- Joins a quadcopter's front right arm to its body and lets it fold 108.5° rearward by hand.
- Datum: middle of the hinge; x toward the motor, y toward the nose, z up.
- The hinge axis leans 10°, its top outward and 27° from x toward +y. Body sockets have faces 8.64 mm apart and 8.6 mm across, square to the axis. Their holes are 6.4 mm across there and narrow by 11° a side; the upper one is 2.4 mm deep, the lower one open below.
- Arm beam: a neck 9 mm wide from x 4, z −1 to 2 there and deepening downward by 6°; a shoulder 9.4 mm wide at x 10.6; z −4.6 to 3.6 from there on; a 1.35 mm pilot from below at x 24.3.
- Spring fin on the body: its face is 7 mm from the hinge, 27° from −x toward +y, at z 1.8. Its groove is 0.6 mm deep, 1.4 mm wide at the floor, with 57° flanks.
- Stops on the body: open, a wall on the line from x −0.9, y 6 to x 10.6, y 7.8; folded, a rib that meets the cheek's rear flank 11 mm along the arm.
- Thrust 0.8 N at x 70; up to 13 N mm tries to fold it. A hand push of about 3 N there should.
- Three 0.8 mm wires pass the hinge.
- 100,000 a year.

The yoke takes a 56 N mm bending moment and passes wires through its own pivot. I mould it in ABS, with a slide for the gap that takes the beam.

A 3 mm tongue above and a 2.2 mm cheek below grip the beam, and one screw from below, through the cheek, holds it. The beam's neck enters a fitted socket and its shoulder butts on a seat, so the screw does not carry the bending alone.

The hub is 12.2 mm across, with faces 8.6 mm apart, which leaves 0.02 mm at each socket face. Conical journals, 6.2 mm across and 2.2 mm high, centre the hub with 0.1 mm of play all round. The faces close first, so they take the bending, with about 56 / 8.6 = 6.5 N at the rims of the sockets. The upper journal's 3.2 mm bore passes the wires, a bundle of 1.7 mm.

A ridge with 57° flanks presses the fin's groove with 0.3 mm of preload. It stands 0.25 mm toward the working flank to take up play. A blunt cone finds the same groove when the arm is folded.

The part in FreeCAD (millimetres):

```python
"""Front right yoke. Here z = 0 lies 4 mm above the middle of the hinge."""

import math
import FreeCAD as App
import Part
from FreeCAD import Vector

DRAFT = 1
FIT = 0.1
RUN = 0.2
CLEAR = 2.0
WELL = 3.6
PIVOT = (25, 38.5)
SWEEP = 27
FOLD, LEAN, LEAN_WAY = 108.5, 10, -27  # the leaning hinges lift the front motors and drop the rear ones
BEAM_TOP = -0.4
BEAM_BOTTOM = -8.6
KNUCKLE_X = 24.3
NECK_X = 4
NECK = 9
NECK_Z = (-5, -2)
NECK_TAPER = 6
SHOULDER_X = 10.6  # from here the neck has the beam's full depth, and butts on the yoke
TONGUE, TONGUE_TOP, TONGUE_BEVEL, CHEEK_BOTTOM, YOKE_WELL = 15.6, 2.6, 1.1, -10.8, 1
HUB, HUB_Z, HUB_FACE, YOKE_SPLIT = 12.2, -4, 4.3, -2.2
ROOT_STEP, ROOT_WALL, ROOT_FULL = 6, 9.3, (5, 10.6)
JOURNAL = 6.2
JOURNAL_HEIGHT = 2.2
JOURNAL_CONE = 11
JOURNAL_BORE = 3.2
DETENT_FLANK, DETENT_GROOVE = 57, (1.4, 0.6)  # the slope of flanks that lock; the fin's groove: floor, depth
TOOTH, TOOTH_Z, TOOTH_DRAFT, TOOTH_DEPTH, TOOTH_PRELOAD = 0.8, (-2.5, 1), 4, 0.55, 0.3  # the ridge that holds an arm open
TOOTH_LEAD = 0.25  # it stands so far toward its flank, which takes up the play of the journals and the stop
PIP, PIP_TIP, PIP_FLANK, PIP_DEPTH, PIP_PRELOAD = 3, 1.2, 40, 0.35, 0.2  # the cone that holds it folded
FIN_FACE = 18

Z_AXIS = Vector(0, 0, 1)


def tan(degrees):
    return math.tan(math.radians(degrees))


def tiers(rings):
    """A faceted solid through several rings of corners."""
    outlines = [rings[0], rings[-1]]
    for low, high in zip(rings, rings[1:]):
        outlines += [[low[k - 1], low[k], high[k], high[k - 1]] for k in range(len(low))]
    faces = [Part.Face(Part.makePolygon(corners + corners[:1])) for corners in outlines]
    return Part.Solid(Part.Shell(faces))


def box_ring(x, half, bottom, top):
    """The corners of a rectangle square to X."""
    return [Vector(x, -half, bottom), Vector(x, half, bottom), Vector(x, half, top), Vector(x, -half, top)]


def prism(half, bottom, top, x0, x1, draft):
    """A rectangle at x0, widening toward x1."""
    by = (x1 - x0) * tan(draft)
    return tiers([box_ring(x0, half, bottom, top), box_ring(x1, half + by, bottom - by, top + by)])


def peg(foot, axis, d, height, draft=0):
    """A round boss or core pin of diameter d at its foot, narrowing along the axis."""
    if draft:
        return Part.makeCone(d / 2, d / 2 - height * tan(draft), height, foot, axis)
    return Part.makeCylinder(d / 2, height, foot, axis)


def yoke_corners(by=0.0):
    """For a yoke that folds toward +Y: where each flank leaves the hub, and where it reaches full width."""
    corners = []
    for x, way in zip(ROOT_FULL, (1, -1)):
        corner, hub = Vector(x, way * (TONGUE / 2 - by), 0), HUB / 2 - by
        angle = math.atan2(corner.y, corner.x) + way * math.acos(hub / corner.Length)
        corners.append((Vector(hub * math.cos(angle), hub * math.sin(angle), 0), corner))
    return corners


def yoke_plan(by):
    (inner_foot, inner), (outer_foot, outer) = yoke_corners(by)
    tip = [Vector(KNUCKLE_X, outer.y, 0), Vector(KNUCKLE_X + inner.y, 0, 0), Vector(KNUCKLE_X, inner.y, 0)]
    curves = [
        Part.Arc(inner_foot, Vector(by - HUB / 2, 0, 0), outer_foot),
        Part.LineSegment(outer_foot, outer),
        Part.LineSegment(outer, tip[0]),
        Part.Arc(*tip),
        Part.LineSegment(tip[2], inner),
        Part.LineSegment(inner, inner_foot),
    ]
    return Part.Wire([curve.toShape() for curve in curves])


def yoke_blank(z, bevel):
    """From the yoke's parting to its top or bottom z."""
    rise = z - YOKE_SPLIT
    draft = (abs(rise) - bevel) * tan(DRAFT)
    levels = [(YOKE_SPLIT, 0), (z - math.copysign(bevel, rise), draft), (z, draft + bevel)]
    return Part.makeLoft([yoke_plan(by).translated(Vector(0, 0, height)) for height, by in levels], True, True)


def detent_tip(depth, preload, along):
    """The tip of a tooth or pip in the fin's groove, so far along toward the waist, in the open arm's coordinates."""
    tip = Vector(FIN_FACE - depth - preload - PIVOT[0], along, YOKE_SPLIT)
    return App.Rotation(Z_AXIS, SWEEP).multVec(tip)


def neck_socket(play, x1):
    """The socket of the beam's neck in the yoke."""
    x0, (bottom, top), half = NECK_X - 2 * play, NECK_Z, NECK / 2 + play
    flare = (x1 - x0) * tan(DRAFT / 2)
    rows = [
        box_ring(x0, half, bottom - play, top + play),
        box_ring(x1, half + flare, bottom - play - (x1 - x0) * tan(NECK_TAPER), top + play + flare),
    ]
    return Part.makeLoft([Part.makePolygon(row + row[:1]) for row in rows], True, True)


def past_root(distance):
    """What lies further out than a line along the body's side, for a yoke that folds toward +Y."""
    return Part.makeBox(50 - distance, 55, 40, Vector(distance, -35, -20)).rotated(Vector(0, 0, 0), Z_AXIS, SWEEP)


def yoke_gap():
    """The gap between tongue and cheek, the socket of the beam's neck, the seat of its shoulder, and the wire way to the journal."""
    gap_section = prism(14, BEAM_BOTTOM - 0.02, BEAM_TOP + 0.02, ROOT_STEP, 40, DRAFT / 2)
    gap = gap_section.common(past_root(ROOT_WALL))
    way = prism(2.2, NECK_Z[0] + 0.2, NECK_Z[1] - 0.2, -3.4, NECK_X, DRAFT)
    seat = gap_section.common(prism(NECK / 2 + RUN + FIT, -20, 20, SHOULDER_X, 16, DRAFT / 2))
    return gap.fuse([neck_socket(FIT / 2, 16), way, seat])


def yoke():
    """A yoke that folds toward +Y."""
    # the leaning hinge axis, through the middle of the hub
    middle = Vector(0, 0, HUB_Z)
    axis = App.Rotation(Z_AXIS, LEAN_WAY).multVec(Vector(tan(LEAN), 0, 1))
    axis.normalize()

    part = yoke_blank(TONGUE_TOP, TONGUE_BEVEL).fuse(yoke_blank(CHEEK_BOTTOM, 0.5))

    # inside the body the hub has faces square to the hinge axis, with a journal on each
    for way in (1, -1):
        outward = axis * way
        face = middle + outward * HUB_FACE
        part = part.cut(peg(face, outward, 40, 14 - HUB_FACE).cut(past_root(ROOT_STEP)))
        part = part.fuse(peg(face, outward, JOURNAL, JOURNAL_HEIGHT, JOURNAL_CONE))
        end = face + outward * JOURNAL_HEIGHT
        part = part.cut(peg(Vector(end.x, end.y, HUB_Z + way / 4), Vector(0, 0, way), JOURNAL_BORE, 9.75, -DRAFT / 2))

    # a tooth presses one flank of the fin's groove and holds the open arm on its stop; a pip presses the other when it is folded
    floor, depth = DETENT_GROOVE
    tip = detent_tip(TOOTH_DEPTH, TOOTH_PRELOAD, (TOOTH - floor) / 2 - (depth - TOOTH_DEPTH) / tan(DETENT_FLANK) - TOOTH_LEAD)
    rings = []
    for z in (TOOTH_Z[0], 0, TOOTH_Z[1]):
        by = abs(z) * tan(TOOTH_DRAFT)
        narrow, wide = (TOOTH / 2 + x / tan(DETENT_FLANK) - by / math.sin(math.radians(DETENT_FLANK)) for x in (by, 2.5 - by))
        rings.append([Vector(by, -narrow, z), Vector(2.5 - by, -wide, z), Vector(2.5 - by, wide, z), Vector(by, narrow, z)])
    ridge = tiers(rings)
    ridge.Placement = App.Placement(Vector(tip.x, tip.y, YOKE_SPLIT), App.Rotation(Z_AXIS, SWEEP))
    part = part.fuse(ridge)

    tip = detent_tip(PIP_DEPTH, PIP_PRELOAD, (floor - PIP_TIP) / 2 + depth / tan(DETENT_FLANK) - PIP_DEPTH / tan(PIP_FLANK))
    tip = middle + App.Rotation(axis, -FOLD).multVec(tip - middle)
    foot, inward = Vector(tip.x, tip.y, YOKE_SPLIT), Vector(-tip.x, -tip.y, 0)
    inward.normalize()
    cone = (PIP - PIP_TIP) / 2 * tan(PIP_FLANK)
    part = part.fuse([
        Part.makeCone(PIP_TIP / 2, PIP / 2, cone, foot, inward),
        peg(foot + inward * cone, inward, PIP, 1.4),
    ])

    knuckle = Vector(KNUCKLE_X, 0, CHEEK_BOTTOM)
    part = part.cut(yoke_gap())
    part = part.cut(peg(knuckle, Z_AXIS, CLEAR, BEAM_BOTTOM - CHEEK_BOTTOM))
    part = part.cut(peg(knuckle, Z_AXIS, WELL, YOKE_WELL))
    return part.removeSplitter()


result = yoke().mirror(Vector(0, 0, 0), Vector(0, 1, 0))
Part.show(result)
```
